A drone's camera gimbal hangs on four silicone balls. This frame is bolted to the drone and holds the balls from above. Datum: the mounting face and the vertical axis through its middle.

- Drone: four M3 screws come from above on a 60 mm square and end 4 mm below the face.
- Balls: centres 82 mm from the axis, on the square's diagonals, 29 mm below the face. Their axes lean outward by 35 degrees going up.
- Each ball has a neck 8.5 mm across and 1.6 mm long, starting 6.2 mm above its centre along that axis, then a flange 13.2 mm across and 2 mm thick.
- A plug box 22 mm square stands in the middle, its top 9.5 mm below the face; leads must reach it.
- Load: 0.9 kg hanging at 5 g, so 11 N a ball.
- Outdoors, -10 to 50 °C; 800 a year.

The balls sit low and wide, so flat corners must become sloping legs. I cut the frame from 4 mm 5052 sheet, which bends well, and crank each leg down 35 degrees at 5 mm inside radius. Its end then lies square to the ball's axis.

An open frame with 6 mm bars follows the screw square and leaves the middle free for the leads. The M3 threads are tapped straight into the sheet.

Legs are 8.5 mm wide. The weakest section runs through a screw hole, where about 7 mm remains between the corner radii: 11 N x 45 mm / (7 x 4² / 6) = 27 MPa, far below yield.

Each leg ends in a 16.4 mm eye with an 8.5 mm hole. A milled recess, 13.5 mm across and 2.4 mm deep, takes the flange and leaves the 1.6 mm floor that the neck needs. Radii of 8 mm at the frame and 4 mm at the eyes ease the corners.

The model, in FreeCAD:

```python
"""Upper spider."""

import math
import FreeCAD as App
import Part
from FreeCAD import Vector

UPPER_Z, SPIDER_T = 144, 4  # top face of this frame; this and BALL_Z count from the gimbal's roll axis, but the solid's z = 0 is its mounting face
LEG_W, LEG_ANGLE, LEG_BEND_R, LEGS = 8.5, 35, 5, (45, 135, 225, 315)
EYE_D, EYE_RECESS, EYE_RECESS_H = 16.4, 13.5, 2.4
BALL_R = 82
BALL_Z = 115
BALL_H = 12.4
EYE_HOLE = 8.5
MOUNT_SQUARE = 60
FRAME_BAR = 6
MOUNT_SCREW = 3
Y = Vector(0, 1, 0)
Z = Vector(0, 0, 1)


def polar(r, angle):
    return r * math.cos(math.radians(angle)), r * math.sin(math.radians(angle))


def tan(angle):
    return math.tan(math.radians(angle))


def upright_edges(shape):
    """The edges that run through the thickness of a plate with its top at z = 0."""
    return [e for e in shape.Edges if abs(e.CenterOfMass.z + SPIDER_T / 2) < 0.01]


LEG_WAY = Vector(polar(1, -LEG_ANGLE)[0], 0, polar(1, -LEG_ANGLE)[1])
BALL_AXIS = LEG_WAY.cross(Y)
BEND_SETBACK = (LEG_BEND_R + SPIDER_T) * tan(LEG_ANGLE / 2)


def leg_sizes():
    """Radius at which a leg begins to bend, and its straight length from the bend to the eye."""
    eye = Vector(BALL_R, 0, BALL_Z) + BALL_AXIS * (BALL_H / 2 + SPIDER_T)
    length = (eye.z - UPPER_Z) / LEG_WAY.z
    return eye.x - length * LEG_WAY.x - BEND_SETBACK, length - BEND_SETBACK


def leg_end(length):
    bar = Part.makeBox(length, LEG_W, SPIDER_T, Vector(0, -LEG_W / 2, -SPIDER_T))
    eye = Part.makeCylinder(EYE_D / 2, SPIDER_T, Vector(length, 0, -SPIDER_T))
    end = bar.fuse(eye).removeSplitter()
    inner = [e for e in upright_edges(end) if 0.01 < e.CenterOfMass.x < length]
    end = end.makeFillet(4, inner)
    # the ball's flange goes in at the outer face of the eye
    hole = Part.makeCylinder(EYE_HOLE / 2, SPIDER_T, Vector(length, 0, -SPIDER_T))
    recess = Part.makeCylinder(EYE_RECESS / 2, EYE_RECESS_H, Vector(length, 0, -EYE_RECESS_H))
    return end.cut(hole.fuse(recess))


def spider_middle(start):
    side = MOUNT_SQUARE + FRAME_BAR
    middle = Part.makeBox(side, side, SPIDER_T, Vector(-side / 2, -side / 2, -SPIDER_T))
    bar = Part.makeBox(2 * start, LEG_W, SPIDER_T, Vector(-start, -LEG_W / 2, -SPIDER_T))
    middle = middle.multiFuse([bar.rotated(Vector(), Z, angle) for angle in LEGS[:2]]).removeSplitter()
    inner = [e for e in upright_edges(middle) if math.hypot(e.CenterOfMass.x, e.CenterOfMass.y) < start]
    middle = middle.makeFillet(8, inner)
    side = MOUNT_SQUARE - FRAME_BAR
    window = Part.makeBox(side, side, SPIDER_T, Vector(-side / 2, -side / 2, -SPIDER_T))
    return middle.cut(window.makeFillet(4, upright_edges(window)))


start, length = leg_sizes()
bend = Vector(start, 0, -SPIDER_T - LEG_BEND_R)
section = Part.Face(Part.makePolygon([
    Vector(start, -LEG_W / 2, -SPIDER_T),
    Vector(start, LEG_W / 2, -SPIDER_T),
    Vector(start, LEG_W / 2, 0),
    Vector(start, -LEG_W / 2, 0),
    Vector(start, -LEG_W / 2, -SPIDER_T),
]))
end_place = App.Placement(bend + BALL_AXIS * (LEG_BEND_R + SPIDER_T), App.Rotation(Y, LEG_ANGLE))
leg = section.revolve(bend, Y, LEG_ANGLE).fuse(leg_end(length).transformed(end_place.toMatrix()))

part = spider_middle(start).multiFuse([leg.rotated(Vector(), Z, angle) for angle in LEGS]).removeSplitter()
for angle in LEGS:
    x, y = polar(MOUNT_SQUARE / math.sqrt(2), angle)
    part = part.cut(Part.makeCylinder(MOUNT_SCREW / 2, SPIDER_T, Vector(x, y, -SPIDER_T)))

result = part
Part.show(result)
```
